In the sealed shoulder of an underwater claw, two 6804 bearings sit in a 32.03 mm bore with 7 mm between them. The part between their outer rings passes on the water's push on the shaft, 380 N at 100 m; it may touch only those rings, whose faces run from 27.1 to 32 mm in diameter. Air for the leak test must also get through. From the outer bearing's inner face, a 3 mm port enters the bore at 2.5 mm and a 4 mm hole at 4 mm, a quarter turn apart. Both must connect with each other and with the shaft's side, however the part happens to be turned. One per vehicle, 12 a year.

A plain ring would carry the load but could block both holes. A groove round its outside joins them at any angle.

The ring is 7 mm long, 31.9 outside and 28 inside. It slides into the bore and clears everything but the outer rings. The groove is 3 mm wide in the middle of the length, from 2 to 5 mm. The port opens from 1 to 4 mm and the hole from 2 to 6, so both break into it. One 2 mm cross hole leads from the groove to the shaft, and from there air reaches the seal through the bearing.

The groove is 0.8 mm deep and leaves a wall of 1.15 mm. Its section is π/4 × (30.3² − 28²) = 105 mm², which 380 N load with only 3.6 MPa. So 6061 aluminium is enough, bare, because the room is dry. It is turned, bored and parted off, and the cross hole is drilled in a jig.

The part in CadQuery (millimetres):

```python
"""Shoulder spacer. A lantern ring: however it is turned, its groove joins the test port to the servo's room, and its cross hole to the lip seal."""

import cadquery as cq

SHOULDER_BEARING_Z = (7, 21)
LANTERN_GROOVE = (3, 0.8)
LANTERN_HOLE_D = 2
BEARINGS = {"684": (4, 5.6, 9, 4), "686": (6, 8.2, 13, 5), "6804": (20, 23.8, 32, 7), "6900": (10, 13.8, 22, 6)}  # bore, inner race, outside, width

_, _, RING_SEAT, RING_W = BEARINGS["6804"]  # two in the shoulder, two in the wrist
LANTERN_D, LANTERN_BORE, LANTERN_LENGTH = RING_SEAT - 0.1, 28, SHOULDER_BEARING_Z[1] - SHOULDER_BEARING_Z[0] - RING_W
LANTERN_ROOT = LANTERN_D - 2 * LANTERN_GROOVE[1]

land = (LANTERN_LENGTH - LANTERN_GROOVE[0]) / 2

groove = (
    cq.Workplane("XY", origin=(0, 0, land))
    .circle(LANTERN_D / 2 + 1)
    .circle(LANTERN_ROOT / 2)
    .extrude(LANTERN_GROOVE[0])
)
cross_hole = (
    cq.Workplane("XZ", origin=(0, 0, LANTERN_LENGTH / 2))
    .circle(LANTERN_HOLE_D / 2)
    .extrude(-LANTERN_D / 2)
)

result = (
    cq.Workplane("XY")
    .circle(LANTERN_D / 2)
    .extrude(LANTERN_LENGTH)
    .faces("<Z or >Z")
    .edges()
    .chamfer(0.3)
    .faces(">Z")
    .workplane(origin=(0, 0, LANTERN_LENGTH))
    .hole(LANTERN_BORE)
    .cut(groove)
    .cut(cross_hole)
)
```
